Five small gears in a robot's wrist are each held on a shaft end by one M6 cap screw. A common retainer goes under the screw's head.

- Three kinds of gear have bores of 14, 17 and 20 mm, with their faces 0.5 mm proud of the shaft.
- On the smallest bevel gear the flat face ends at the tooth roots, 26.3 mm across.
- At the fifth place it clamps a bearing's inner ring, 17 mm bore. The outer ring, which turns, starts at 29.3 mm.
- A cover lies 10.8 mm from the clamped face; the screw's head is 6 mm high.
- Clamping force 6 kN. Grease, reversing loads.
- 5,000 a year.

One disc can suit all five places if its diameter lies between the largest bore and the smallest face. At 26 mm it overlaps the 20 mm bore by 3 mm all round, stays inside the bevel gear's tooth roots, and clears the bearing's turning ring by 1.6 mm.

A standard M6 washer would be too small, so the disc is cut by laser, with a 6.6 mm hole. At 3 mm thick, with the screw's head on it, it leaves 1.8 mm to the cover.

Over the 20 mm bore the disc is bent like a small plate. The bending moment across its diameter is 6,000 / π × 7.35 = 14,000 N mm, on a section of 29 mm³: about 480 MPa. Mild steel would dish and lose the clamping force, so I use tempered 42CrMo4. It is tumbled, so that no burr holds it off the gear's face, and blackened.

The part in build123d (millimetres):

```python
"""Gear retainer."""

from functools import cache
from build123d import *

CENTRE = [(0, 0)]
CLEAR = {3: 3.4, 4: 4.5, 5: 5.5, 6: 6.6, 8: 9, 10: 11, 12: 13.5, 16: 17.5, 20: 22}
SHEET = 3
SMALL_WASHER = (26, CLEAR[6], SHEET)


def spot(side, level, at=(0, 0)):
    return Vector({"X": (level, at[0], at[1]), "Y": (at[0], level, at[1]), "Z": (at[0], at[1], level)}[side[-1]])


def spun(side, contour, at=CENTRE):
    """A closed contour (diameter, level, and a corner radius if any) revolved about that side's axis at each place."""
    with BuildPart(mode=Mode.PRIVATE) as part:
        axis, radial = spot(side, 1), spot(side, 0, (0, -1))
        with BuildSketch(Plane((0, 0, 0), radial, radial.cross(axis))) as section:
            with BuildLine():
                Polyline([(p[0] / 2, p[1]) for p, q in zip(contour, [*contour[1:], contour[0]]) if p[:2] != q[:2]], close=True)
            make_face()
            for d, level, radius in (p for p in contour if len(p) > 2):
                fillet(section.vertices().sort_by_distance((d / 2, level, 0))[0], radius)
        revolve(axis=Axis((0, 0, 0), axis))
    return [Pos(spot(side, 0, p)) * part.solid() for p in at]


def tube(side, start, end, outside, inside, at=CENTRE):
    return spun(side, [(inside, start), (outside, start), (outside, end), (inside, end)], at)


@cache
def make_washer(outside, inside, thickness):
    with BuildPart() as washer:
        add(tube("Z", 0, thickness, outside, inside))
    return washer.part


result = make_washer(*SMALL_WASHER)
```
